This is the upper half of a small folding quadcopter's body, 50,000 a year. From the body's middle on the seam (nose to -Y, Z up, mm), the lower shell's rim is 57 wide and runs from y = -66.5 to 50.3, with 2 mm screws rising at (±20, -50) and (±23.5, 42.5). Stubs carry the rim out to a 22 mm round about each arm's post, where a 2 mm screw rises too, and at both sides of the body the rim dips by 2 between y = -22 and 10. Arms 57 long turn on 8 mm posts at (±45.5, -45.5) and (±62, 51), swinging back 128 degrees from 36 ahead of square and forward 143 from 56 behind it; the posts end at z = 2, the arms' rings at 1.8, and the rings must not lift off. Spring heels at (±29.2, -33.8) and (±48.6, 36), topped at z = -0.5, must stay down. A 28.2 wide battery, topped at z = 9.7, enters from the tail, and its catch rises to 10.7 at y = 40.2. A 9.6 mm power button, with an 11.4 mm flange notched toward the nose, stands at (0, 30) over a switch topped at z = 8.7, and 5 mm lamps look forward on the seam at x = ±10, the front of their flanges at y = -60.2.

Rings, spring heels, lamps and button have to be trapped by one lid that goes straight down, so I mould it in ABS with 1.2 mm walls and 4 degrees of draft on the body. The deck lies at z = 12, which clears the switch and leaves an edge for the battery's catch: the opening ends at z = 9.9, so the catch holds by 0.8 mm.

Over each post a 10 mm collar comes down to z = 2. It rests on the post and leaves 0.2 mm above the arm's ring, while a screw from below forms its thread in the collar's core. A ring groove round that core avoids a thick lump of plastic. Thin pins end 0.2 mm above the spring heels.

The rim is cut away for the arms' swing, wider than the arms need, so that only the lower shell stops them. The button's hole is 10.1 mm, with a small key beside it against turning.

CAD program (build123d, mm):

```python
"""Top shell."""

import functools
import math
from collections import namedtuple
from build123d import *

WALL, TOP_WALL = 1.0, 1.2
COVE, ROOT = WALL / 2, 0.3  # radii of the inside corners between walls, and at the roots of ribs and bosses
HALF_W = 28.5
NOSE_Y = -66.5
BODY_PLAN = [(18.5, NOSE_Y), (HALF_W, -54), (HALF_W, 47), (26.3, 50.3), (22.8, 50.3), (15, 42.5)]
DECK = 12
DECK_HALF = 21.5
CREASE = 4.3  # foot of the sloping flank
FLANK = ((HALF_W - 0.3, 0, CREASE), (HALF_W - 0.3, 10, CREASE), (DECK_HALF, 0, DECK))
BROW = ((-1, -65.9, 8.7), (1, -65.9, 8.7), (0, -62.4, DECK))  # the nose's bevel
CHEEK = ((20.5, -50.5, DECK), (27.5, -53.5, 4.5), (18, -65.5, 8.7))  # facet over each nose corner
TOP_DRAFT = 4
SKIRT = [(-22, 0), (-20, -2), (6, -2), (10, 0)]  # y, z: the top shell dips below the seam
RECESS_Y = (-23.3, -12, -0.7)
RECESS_LEN, RECESS_X, RECESS_Z = 7.4, 23.6, 6.8
BODY_SCREWS = [(20, -50), (23.5, 42.5)]
Corner = namedtuple("Corner", "x y stub open fold hand")
FRONT = Corner(x=45.5, y=-45.5, stub=-36, open=-36, fold=128, hand=1)
REAR = Corner(x=62, y=51, stub=32, open=56, fold=143, hand=-1)
STUB_HALF = 10.5
STUB_TOP = 4.5
STUB_BEVEL = 63
STUB_ROOT = {FRONT: 36, REAR: 50}  # how far each runs in from its pivot
GUSSET_Y, STUB_BLEND = -54.5, 7  # the leading edge of the front stubs, and the radius at the root of the rear ones
BOSS_R, BOSS_TOP, BOSS_FLAT_R, BOSS_SHOULDER = 11, 8.5, 8.6, 6.3
ARC_R, ARC_W, ARC_SPAN = 6.6, 1.1, 62
FORK_TOP = 2
POST_D = 8
COLLAR_D = 10.2
NOSE_R = 1.25
NOSE_BITE = 0.85
TONGUE_T, TONGUE_H, TONGUE_LEN, TONGUE_FOOT, TONGUE_Z = 1.6, 9, 12.5, 5.5, -5
TONGUE_TOP = TONGUE_Z + TONGUE_H / 2
LEAF_X, HEEL_Y = NOSE_BITE - NOSE_R + 0.15 + TONGUE_T / 2, -TONGUE_LEN - TONGUE_FOOT  # the spring's heel, from the nose of its detent
ARM_HALF, NECK_HALF, NECK_LEN, FLARE_END = 7.2, 5.5, 10, 14
ARM_EDGE = [(0, NECK_HALF), (NECK_LEN, NECK_HALF), (FLARE_END, ARM_HALF)]
RING_R = 8
HEADLIGHT_X, HEADLIGHT_Y = 10, -59.2
BUTTON_Y = 30
BUTTON_D = 9.6
BUTTON_FLANGE = 11.4
PACK_HALF = 14.1
PACK_TOP = 9.7
BAY_HALF, BAY_TOP = PACK_HALF + 0.3, PACK_TOP + 0.2
PILOT = 0.8  # thread-forming screws: hole over diameter


def polar(radius, angle):
    return radius * math.cos(math.radians(angle)), radius * math.sin(math.radians(angle))


def turned(points, angle):
    c, s = polar(1, angle)
    return [(x * c - y * s, x * s + y * c) for x, y in points]


def across_x(points):
    """The points and their images at -x."""
    return [*points, *[(-x, y) for x, y in reversed(points) if x]]


def outline(points, inset=0, radius=0):
    """A flat face through the corners, drawn in by inset, its corners rounded."""
    corners = [Vector(*p) for p in points]
    if sum(a.cross(b).Z for a, b in zip(corners, corners[1:] + corners[:1])) < 0:
        corners.reverse()
    inward = [Vector(0, 0, 1).cross(b - a).normalized() for a, b in zip(corners, corners[1:] + corners[:1])]
    corners = [p + (m + n) * (inset / (1 + m.dot(n))) for p, m, n in zip(corners, inward[-1:] + inward[:-1], inward)]
    with BuildSketch() as sketch:
        Polygon(*corners, align=None)
        if radius:
            fillet(sketch.vertices(), radius)
    return sketch.face()


def panel(x0, x1, y0, y1, radius=0):
    return outline([(x0, y0), (x1, y0), (x1, y1), (x0, y1)], radius=radius)


def prism(face, z0, z1, taper=0):
    """The face at z0, drawn up or down to z1 and narrowing by the taper."""
    start = Plane((0, 0, z0), z_dir=(0, 0, z1 - z0))
    with BuildPart() as solid:
        extrude(Pos(0, 0, z0) * face, abs(z1 - z0), dir=start.z_dir)
        if taper:
            draft(solid.faces().sort_by(Axis.Z)[1:-1], start, taper)
    return solid.part


def post(x, y, z0, z1, d, taper=0):
    """A round post or hole of diameter d at z0, narrowing toward z1 by the taper."""
    height, end = abs(z1 - z0), Plane((x, y, z0), z_dir=(0, 0, z1 - z0))
    if taper:
        return Solid.make_cone(d / 2, d / 2 - height * math.tan(math.radians(taper)), height, end)
    return Solid.make_cylinder(d / 2, height, end)


def pilot_hole(x, y, z0, z1, screw):
    """The cored hole in which a screw forms its thread, entered at z0."""
    return post(x, y, z0, z1, PILOT * screw + 0.05, 0.55)


def rod(start, end, d):
    way = Vector(end) - Vector(start)
    return Solid.make_cylinder(d / 2, way.length, Plane(start, z_dir=way))


def along_x(points, x0, x1, radius=0):
    """A section in y, z drawn from x0 to x1."""
    return Solid.extrude(Plane.YZ.offset(x0) * outline(points, radius=radius), (x1 - x0, 0, 0))


def spun(points):
    """A profile in radius, z turned about Z; a third number rounds that corner."""
    with BuildSketch() as profile:
        add(outline([p[:2] for p in points]))
        for r, z, radius in (p for p in points if any(p[2:])):
            fillet(vertices().sort_by_distance((r, z))[0], radius)
    return Solid.revolve(Plane.XZ * profile.face(), 360, Axis.Z)


def coved(room, radius, z):
    """A room with its level corners at the height z rounded."""
    return room.fillet(radius, room.edges().filter_by(Plane.XY).filter_by_position(Axis.Z, z - 0.01, z + 0.01)) if radius else room


def level(z, facing):
    """A floor (facing 1) or a ceiling (-1)."""
    return Plane((0, 0, z), z_dir=(0, 0, facing))


def rooted(rib, *walls):
    """A rib or boss with a fillet round its root on each of these planes, which face it."""
    roots = []
    for wall in walls:
        slab = Solid.make_box(400, 400, 100, wall.shift_origin(wall.from_local_coords((-200, -200, 0))).offset(-100))
        joined = Part(slab.fuse(rib).solids())
        roots += joined.fillet(ROOT, new_edges(slab, rib, combined=joined)).cut(slab).solids()
    return rib.fuse(*roots)


def both(*solids):
    """The solids and their images on the other side of the aircraft."""
    return [s for solid in solids for s in (solid, solid.mirror(Plane.YZ))]


def on_stub(corner, *solids):
    """Solids drawn along a stub, set at that corner on both sides."""
    handed = [s if corner.hand > 0 else s.mirror(Plane.XZ) for s in solids]
    return both(*[Pos(corner.x, corner.y) * Rot(0, 0, corner.stub) * s for s in handed])


def facets(*triples):
    """Planes through three points each, facing away from the body's middle, on both sides."""
    planes = []
    for triple in triples:
        for side in (1, -1) if sum(p[0] for p in triple) else (1,):
            a, b, c = (Vector(side * x, y, z) for x, y, z in triple)
            normal = (b - a).cross(c - a)
            planes.append(Plane(a, z_dir=normal * math.copysign(1, normal.dot(a))))
    return planes


def hull(end, taper, slopes, inset, cove):
    """The body's plan drawn from the seam to the deck and bevelled; a cove rounds its level corners."""
    with BuildPart() as body:
        add(prism(outline(across_x(BODY_PLAN), inset), 0, end, taper))
        for facet in facets(*slopes):
            split(bisect_by=facet.offset(-inset), keep=Keep.BOTTOM)
        if cove:
            fillet([e for e in body.edges().filter_by(Plane.XY) if abs(e.center().Z) > cove], cove)
    return body.part


def stub_plan(corner, inset):
    """A front stub leaves the nose by a gusset; a rear stub's leading edge blends into the body's side."""
    root = -STUB_ROOT[corner]
    if corner is FRONT:
        gusset = turned([(DECK_HALF - corner.x, GUSSET_Y - corner.y), (0, GUSSET_Y - corner.y)], -corner.stub)
        return outline([(0, STUB_HALF), (root, STUB_HALF), *gusset, (6, 0)], inset)
    side = HALF_W - 0.3 - corner.x
    meet = side * math.tan(math.radians(corner.stub)) - STUB_HALF / math.cos(math.radians(corner.stub))
    blend = [(x, -y) for x, y in turned([(side, meet), (side, meet - 10), (side - 14, meet - 10)], -corner.stub)]
    with BuildSketch() as plan:
        add(outline([(0, STUB_HALF), *blend, (root, -STUB_HALF), (0, -STUB_HALF)], inset))
        fillet(vertices().sort_by_distance(blend[0])[0], STUB_BLEND + inset)
    return plan.face()


def open_angle(corner):
    """The open arm's angle from its stub, counted the way it folds."""
    return corner.hand * (corner.open - corner.stub)


def fork_window(corner, play=0.02):
    """What the arm sweeps between its two stops."""
    edge, first = [*ARM_EDGE, (24, ARM_HALF)], open_angle(corner)
    return outline([*turned([(x, -y) for x, y in edge], first), *[polar(25, first + corner.fold * k / 4) for k in range(5)],
                    *turned(edge[::-1], first + corner.fold)], inset=-play)


def detent_place(corner):
    """The nose of the detent on its stub: opposite the middle of the arm's swing, with +X away from the pivot."""
    return Rot(0, 0, 180 + open_angle(corner) + corner.fold / 2) * Pos(RING_R - NOSE_BITE + NOSE_R, 0)


def headlight_bores():
    return both(rod((HEADLIGHT_X, NOSE_Y - 1, 0), (HEADLIGHT_X, HEADLIGHT_Y - 1, 0), 5.1))


@functools.cache
def top_form(inset=0, cove=0):
    """The top shell's outer body; with an inset, the room inside it, and with a cove, its corners rounded."""
    knee = FORK_TOP + 0.9 - inset * 0.65
    with BuildPart() as form:
        add(hull(DECK - inset, TOP_DRAFT, (FLANK, CHEEK, BROW), inset, cove))
        boss = spun([(0, 0), (BOSS_R - inset, 0), (BOSS_R - 0.15 - inset, BOSS_SHOULDER - inset * 0.4, cove), (BOSS_FLAT_R - inset * 0.4, BOSS_TOP - inset, cove), (0, BOSS_TOP - inset)])
        for corner in (FRONT, REAR):
            plan = stub_plan(corner, inset)
            add(on_stub(corner, coved(prism(plan, 0, knee) + prism(plan, knee, STUB_TOP - inset * 1.1, STUB_BEVEL), cove, knee) + boss))
    return form.part


def top_notches():
    """The openings in the top shell's rim: battery bay, forks and headlights."""
    forks = [s for corner in (FRONT, REAR) for s in on_stub(corner, prism(fork_window(corner, 0.45), -1, FORK_TOP, 3))]  # clear of the arm's cover: only the lower shell stops the arm
    return [prism(panel(-BAY_HALF - 0.2, BAY_HALF + 0.2, 38, 44), 0, BAY_TOP, 1), *forks, *headlight_bores()]


def flank_recesses():
    return both(*[prism(panel(RECESS_X - 0.4, HALF_W, y - RECESS_LEN / 2 - 0.3, y + RECESS_LEN / 2 + 0.3), DECK, RECESS_Z, 4) for y in RECESS_Y])


def boss_arcs():
    """The broken ring of slots in a boss."""
    with BuildPart() as arcs:
        with BuildSketch(Plane.XY.offset(BOSS_TOP - 2)):
            for k in range(4):
                SlotArc(Edge.make_circle(ARC_R, start_angle=90 * k - ARC_SPAN / 2, end_angle=90 * k + ARC_SPAN / 2), ARC_W)
        extrude(amount=3)
    return arcs.part


deck, crown = level(DECK - TOP_WALL, -1), BOSS_TOP - TOP_WALL
with BuildPart() as inner:  # bosses, ribs and the backs of the recesses
    add(both(*[rooted(post(x, y, DECK, 0, 4.4, 0.5), deck) for x, y in BODY_SCREWS]))
    add(both(*[prism(panel(RECESS_X - TOP_WALL - 0.4, HALF_W, y - RECESS_LEN / 2 - TOP_WALL - 0.3, y + RECESS_LEN / 2 + TOP_WALL + 0.3), DECK, RECESS_Z - TOP_WALL, 3) for y in RECESS_Y]))
    add(both(rooted(prism(panel(HEADLIGHT_X - 4.5, HEADLIGHT_X + 4.5, HEADLIGHT_Y - 2.45, HEADLIGHT_Y - 1), DECK, 0, 0.6), deck)))
    add(post(0, BUTTON_Y - BUTTON_FLANGE / 2 - 0.1, DECK, DECK - 2.6, 1.3))  # keys the button
    add(top_form(TOP_WALL / 2), mode=Mode.INTERSECT)
collar = rooted(post(0, 0, BOSS_TOP - 0.5, FORK_TOP, COLLAR_D, 0.7), level(crown, -1))
groove = spun([(2.08, FORK_TOP), (2.14, crown, COVE), (POST_D / 2 - 0.26, crown, COVE), (POST_D / 2 - 0.2, FORK_TOP)])  # between the collar and the screw's boss
with BuildPart() as shell:
    add(top_form())
    fillet(shell.edges().filter_by(Axis.Y).filter_by_position(Axis.Z, STUB_TOP - 0.01, STUB_TOP + 0.01), TOP_WALL / 2)  # where the stubs leave the flanks
    add(top_form(TOP_WALL, COVE), mode=Mode.SUBTRACT)
    add(inner.part)
    add(both(along_x(SKIRT, HALF_W - TOP_WALL, HALF_W)))
    add(top_notches(), mode=Mode.SUBTRACT)
    add(flank_recesses(), mode=Mode.SUBTRACT)
    for corner in (FRONT, REAR):
        keeper = rooted(post(LEAF_X, HEEL_Y, STUB_TOP - 0.5, TONGUE_TOP + 0.2, 1.8, 0.6), level(STUB_TOP - 1.1 * TOP_WALL, -1))  # over the tongue's heel
        add(on_stub(corner, collar, detent_place(corner) * keeper))
        add(on_stub(corner, groove, pilot_hole(0, 0, FORK_TOP, crown, 2), boss_arcs()), mode=Mode.SUBTRACT)
    add(both(*[pilot_hole(x, y, 0, 7, 2) for x, y in BODY_SCREWS]), mode=Mode.SUBTRACT)
    with Locations((0, BUTTON_Y, DECK)):
        Hole(BUTTON_D / 2 + 0.25, 2)

result = shell.part
```
